Please design the wall that keeps a hot aluminium block, and the air a fan drives past it, away from the circuit boards in front. The instrument is a bench tube heater, built 1,500 times a year.

Take the block's front face as datum, with heights from its underside. The face is 144 mm wide and 33 mm high. The fan's air strikes the underside through a plate whose top lies 13.5 mm lower. A sponge collar surrounds the block from height 33 upward. A 3 mm sensor sticks out 3 mm from the face at height 5, 17 mm left of centre, with its leads.

The case walls are about 171 mm apart here, and a latch pocket stands 3.8 mm in front of the face. The block works at up to 99 °C and may reach 125 °C in a fault. Nothing loads the wall but its own weight.

Only 3.8 mm lies between block and latch pocket, and the wall has to insulate at up to 125 °C beside circuit boards. I use 3 mm melamine foam of V0 grade, good for 180 °C. It is so light that silicone adhesive on the block's face holds it.

It is one flat shape, so a steel-rule die cuts it in a stroke.

The sheet is 168 mm wide, 12 mm past the block at each end, because the hot air also comes round the ends. That leaves at least 1.5 mm to each case wall, so it goes in without rubbing. It is 46.5 mm high: from the level of the plate's top, to screen the 13.5 mm gap that the fan blows into, up to the underside of the collar.

A 4 mm hole lets the 3 mm sensor through with 0.5 mm all round.

The part in CadQuery (millimetres):

```python
"""Heat shield, drawn lying flat with its back, which is glued to the block's face, on z = 0.

x runs to the right as seen from the front, and y runs up. The origin is the sheet's
centre, 9.75 above the block's underside. DECK, BLOCK_Z and SHIELD_Z are heights above the bench.
"""

import cadquery as cq

DECK = 79.5
BLOCK = (84, 144, 38)
STEP = 5
BLOCK_Z = DECK - BLOCK[2]
PITCH = 17
STANDOFF = 13.5
SENSOR = (3, 20)
SENSOR_AT = (BLOCK[0] / 2, -PITCH, 5)
SHIELD = (168, STANDOFF + BLOCK[2] - STEP, 3)  # walls the boards off from the block and from the fan's hot air
SHIELD_Z = DECK - STEP - SHIELD[1] / 2


def slab(x, y, z, corner, holes, d):
    """A plate on z = 0 with round corners and holes."""
    return (
        cq.Workplane("XY")
        .box(x, y, z, centered=(True, True, False))
        .edges("|Z")
        .fillet(corner)
        .faces(">Z")
        .workplane()
        .pushPoints(holes)
        .hole(d)
    )


sensor = (SENSOR_AT[1], BLOCK_Z + SENSOR_AT[2] - SHIELD_Z)

result = slab(*SHIELD, 3, [sensor], SENSOR[0] + 1)
```
